Users of a linear stage screw limit switch brackets to the side of its aluminium base. This part waits in the side slot and gives them threads.

- Slot, measured inward from the base's face: mouth 8.2 wide through lips 2.1 thick; 16.5 wide behind them down to 5.4; then 45° sides to a floor at 9.
- Brackets have M4 holes at 15 mm pitch, up to four in a row.
- It goes in from the slot's open end and must stay where it is set while no bracket is fitted.
- Brackets lie flat on the base's face, so nothing may stand out of the slot.
- Loads are those of a small switch and its lead. Dry indoor use.
- 600 a year.

Light loads and a slot that sets the width make this a simple bar: S235 bright flat with two rebates milled along it, then zinc plated.

The rebates leave a T. Its body is 14 mm wide and 4.3 mm thick and bears behind both lips. A neck 7.8 mm wide centres it in the 8.2 mm mouth. The neck is 1.7 mm high and ends 0.4 mm below the base's face. A neck of 2.1 mm, as high as the lips are thick, would leave no gap under a bracket: where the lips are a little thin or the neck a little high, the neck would stand out of the slot and the screws would clamp the bracket to the bar, not to the base. The body's back lies 6.4 mm deep, where the slot is still 14.5 mm wide, and the M4 threads have 6 mm of length.

Four threads at 15 mm pitch take the brackets. A fifth in the middle is for a set screw that pushes on the slot's floor and jams the bar against the lips, so it stays put with no bracket on it. At 60 mm long, the bar has 7.5 mm beyond the outer threads' centres.

The model, in OpenSCAD:

```openscad
// Sensor nut bar. The shoulders that bear behind the slot's lips lie on z = 0, the base's face on z = 2.1; z points out of the slot.

$fn = 96;

slot_lip = 2.1;
neck_sunk = 0.4;  // the neck ends this much below the base's face, so that brackets are clamped to the base
bar_w = 14;  // a T section: the neck centres it in the slot, so that it bears on both lips alike
bar_t = 6;
bar_neck = 7.8;
sensor_l = 60;
sensor_thread = 4;
sensor_pitch = 15;
sensor_holes = [for (k = [-1.5, -0.5, 0, 0.5, 1.5]) sensor_pitch * k];  // the middle one takes the set screw
neck_h = slot_lip - neck_sunk;
eps = 0.01;

module t_section() {
    translate([-bar_w / 2, neck_h - bar_t])
        square([bar_w, bar_t - neck_h]);
    translate([-bar_neck / 2, -eps])
        square([bar_neck, neck_h + eps]);
}

difference() {
    rotate([90, 0, 90])
        linear_extrude(sensor_l, center = true)
            t_section();
    for (x = sensor_holes)
        translate([x, 0, neck_h - bar_t - eps])
            cylinder(d = sensor_thread, h = bar_t + 2 * eps);
}
```
